This bracket carries a cable tray along the side of a robot track; a track has five, so 300 a year. It is screwed to an upright seat on the beam by two M8, one 101 and one 191 mm above the tray's flat underside. The tray is 132 wide outside and its middle is 221 out from the seat.

Two M6 studs point down from the tray. Seen from the bracket's middle line they stand 18 to one side and 35 nearer the beam, and 18 to the other side and 35 further out. The M8 screws are 18 to the first side. Tray, chain and cables weigh up to 150 N per bracket, and the chain shakes them as it rolls.

The tray lies lower than its seat on the beam, so the bracket is an upright gusset with two flanges folded from it: one against the seat, one under the tray. Each fold is straight, and a single 6 mm S235 blank makes the whole piece with no weld.

The seat flange is 120 high, which holds both M8 with 13 and 17 mm beyond them. The shelf is 122 long and takes both studs in 7.5 mm holes, with room for the tray to settle.

The gusset tapers from the seat to the tray's outer side. Just inside the shelf it is 47 deep and carries 150 N × 81 mm = 12 N m, which gives 12,150 / 2,200 = 5.5 MPa in bending. The gusset stands 44 mm beside the bracket's middle line, so the weight also twists it with up to 150 N × 44 mm = 6.6 N m, which gives 6,600 / (0.31 × 47 × 6²) = 13 MPa in shear. Both are small for S235, which yields at 235 MPa. The 6 mm is therefore there for stiffness against the chain's shaking.

The model, in CadQuery:

```python
"""Tray arm. An upright gusset with one flange on the beam's pad and one under the tray.

Its origin lies on the pad's face, in the bracket's middle line and level with the shelf's underside, 6 below the tray's.
BEAM_Y, CHAIN_Y, TRAY_Z and ARM_SCREW_ZS are measured from the track's middle and the floor.
"""

import cadquery as cq

THIN = 2
THICK = 6
CLEAR = {5: 5.5, 6: 6.6, 8: 9, 10: 11, 12: 13.5, 16: 18, 20: 22}  # ISO 273 medium clearance holes, save M16, which has 17.5 there
BEAM_W = 100
BEAM_Y = 160
FLANK = BEAM_Y + BEAM_W / 2
CHAIN_Y, TRAY_Z = 441, 226
ARM_WEB_X, ARM_SHELF_X, ARM_FLANGE_X, ARM_SHELF_YS, ARM_FLANGE_ZS = -44, 35, 2, (160, 282), (94, 214)
ARM_GUSSET = [(282, -42), (100, -56), (12, 94), (12, 214), (40, 214), (140, -6), (282, -6)]  # from the beam's pad and the shelf's underside
ARM_SCREW_X, ARM_SCREW_ZS, ARM_STUDS, ARM_SEAT = -18, (325, 415), [(-18, -35), (18, 35)], (30, 120, 10)

ARM_Z = TRAY_Z - THIN - THICK

mid, lap = THICK / 2, 3 * THICK


def folded(plane, t, end_x, way):
    """The section of a folded sheet that runs from end_x to the web and turns up (way 1) or down (way -1) along it."""
    inner, outer = t, 2 * t  # radii of the bend
    return (
        plane.moveTo(end_x, mid - way * t / 2)
        .lineTo(ARM_WEB_X - t / 2 + outer, mid - way * t / 2)
        .tangentArcPoint((-outer, way * outer))
        .line(0, way * (lap - outer))
        .line(t, 0)
        .line(0, -way * (lap - outer))
        .tangentArcPoint((inner, -way * inner))
        .lineTo(end_x, mid + way * t / 2)
        .close()
    )


gusset = cq.Workplane("YZ", origin=(ARM_WEB_X, 0, 0)).polyline(ARM_GUSSET).close().extrude(mid, both=True)
flange = folded(cq.Workplane("XY", origin=(0, 0, ARM_FLANGE_ZS[0])), THICK, ARM_FLANGE_X, 1).extrude(
    ARM_FLANGE_ZS[1] - ARM_FLANGE_ZS[0]
)
shelf = folded(cq.Workplane("XZ", origin=(0, ARM_SHELF_YS[0], 0)), THICK, ARM_SHELF_X, -1).extrude(
    ARM_SHELF_YS[0] - ARM_SHELF_YS[1]
)

screws = (
    cq.Workplane("XZ")
    .pushPoints([(ARM_SCREW_X, z - ARM_Z) for z in ARM_SCREW_ZS])
    .circle(CLEAR[8] / 2)
    .extrude(-THICK)
)
studs = (
    cq.Workplane("XY")
    .pushPoints([(x, CHAIN_Y - FLANK - ARM_SEAT[0] + y) for x, y in ARM_STUDS])
    .circle(7.5 / 2)
    .extrude(THICK)
)
studs = studs.translate((0, ARM_SEAT[0] - ARM_SEAT[2], 0))

result = gusset.union(flange).union(shelf).cut(screws).cut(studs)
```
